A motor encoder rides on its own bearings on the shaft, and something must stop its body from turning while letting it follow the shaft. The encoder's flat face stands 3 mm above a fixed steel plate, and the shaft can carry it 0.6 mm closer or further. The face has two M2 threads at y ±10.8 mm from the axis, each on a raised pad; toward ±x it is relieved by 0.9 mm. A bearing boss 15 mm across reaches down through the middle. The plate has two M2 threads at x ±20.5 mm. Turning load is only bearing drag, but one encoder step is 0.0014 degrees, so there can be no play. It works at 110 C, for 10,000 motors a year.

Play rules out a pin in a slot, so the link is one flat spring, soft along the shaft and stiff in its own plane. Hard-rolled 301 stainless, 0.25 mm thick, is stamped and bent in one tool.

A ring of 27 mm outside and 16.6 mm inside bolts to the encoder's pads and clears the boss by 0.8 mm. Two wings, 9 mm wide, go down to the plate at right angles to the pad screws. Between pads and wings the ring is free to bend into the relief, and that gives the 0.6 mm.

Each wing is cranked by 60 degrees with a 1 mm inside radius, and drops 2.75 mm. With the sheet's thickness that makes the 3 mm. M2 pan heads under the ring are 1.6 mm high, so 1.15 mm stays open to the plate, more than the stroke. All four holes are 2.4 mm, so the arm can be screwed down without strain.

CAD program (CadQuery, mm):

```python
"""Torque arm. Stiff in torsion, soft along the shaft: a ring with two cranked wings. The feet lie on z = 0."""

import math
import cadquery as cq

CLEAR = {2: 2.4, 2.5: 2.9, 3: 3.4}  # clearance holes
ARM_T, ARM_RISE, ARM_ANGLE, ARM_BEND_R, ARM_D, ARM_BORE = 0.25, 2.75, 60, 1, 27, 16.6
WING_W = 9
WING_FOOT = 17.3
WING_END = 22.8
WING_SCREW_X = 20.5
ARM_SCREW_Y = 10.8
WING_SCREWS = [(side * WING_SCREW_X, 0) for side in (-1, 1)]
ARM_MID_R = ARM_BEND_R + ARM_T / 2
ARM_SLOPE = (ARM_RISE - 2 * ARM_MID_R * (1 - math.cos(math.radians(ARM_ANGLE)))) / math.sin(math.radians(ARM_ANGLE))
WING_ROOT = WING_FOOT - 2 * ARM_MID_R * math.sin(math.radians(ARM_ANGLE)) - ARM_SLOPE * math.cos(math.radians(ARM_ANGLE))


def down(r, angle):
    """Point on the upper bend, at an angle from its top."""
    a = math.radians(angle)
    return (WING_ROOT + r * math.sin(a), ARM_RISE - ARM_BEND_R + r * math.cos(a))


def up(r, angle):
    """Point on the lower bend, at an angle from its bottom."""
    a = math.radians(angle)
    return (WING_FOOT - r * math.sin(a), ARM_T + ARM_BEND_R - r * math.cos(a))


inner, outer = ARM_BEND_R, ARM_BEND_R + ARM_T

top = cq.Workplane("XY", origin=(0, 0, ARM_RISE))
ring = (
    top.circle(ARM_D / 2).extrude(ARM_T)
    .union(top.rect(2 * WING_ROOT, WING_W).extrude(ARM_T))
    .cut(top.circle(ARM_BORE / 2).extrude(ARM_T))
    .cut(top.pushPoints([(0, ARM_SCREW_Y), (0, -ARM_SCREW_Y)]).circle(CLEAR[2] / 2).extrude(ARM_T))
)

wing = (
    cq.Workplane("XZ")
    .moveTo(*down(outer, 0))
    .threePointArc(down(outer, ARM_ANGLE / 2), down(outer, ARM_ANGLE))
    .lineTo(*up(inner, ARM_ANGLE))
    .threePointArc(up(inner, ARM_ANGLE / 2), up(inner, 0))
    .lineTo(WING_END, ARM_T)
    .lineTo(WING_END, 0)
    .lineTo(*up(outer, 0))
    .threePointArc(up(outer, ARM_ANGLE / 2), up(outer, ARM_ANGLE))
    .lineTo(*down(inner, ARM_ANGLE))
    .threePointArc(down(inner, ARM_ANGLE / 2), down(inner, 0))
    .close()
    .extrude(WING_W / 2, both=True)
)

screws = cq.Workplane("XY", origin=(0, 0, -1)).pushPoints(WING_SCREWS).circle(CLEAR[2] / 2).extrude(ARM_RISE + 2)

result = ring.union(wing).union(wing.mirror("YZ")).cut(screws)
```
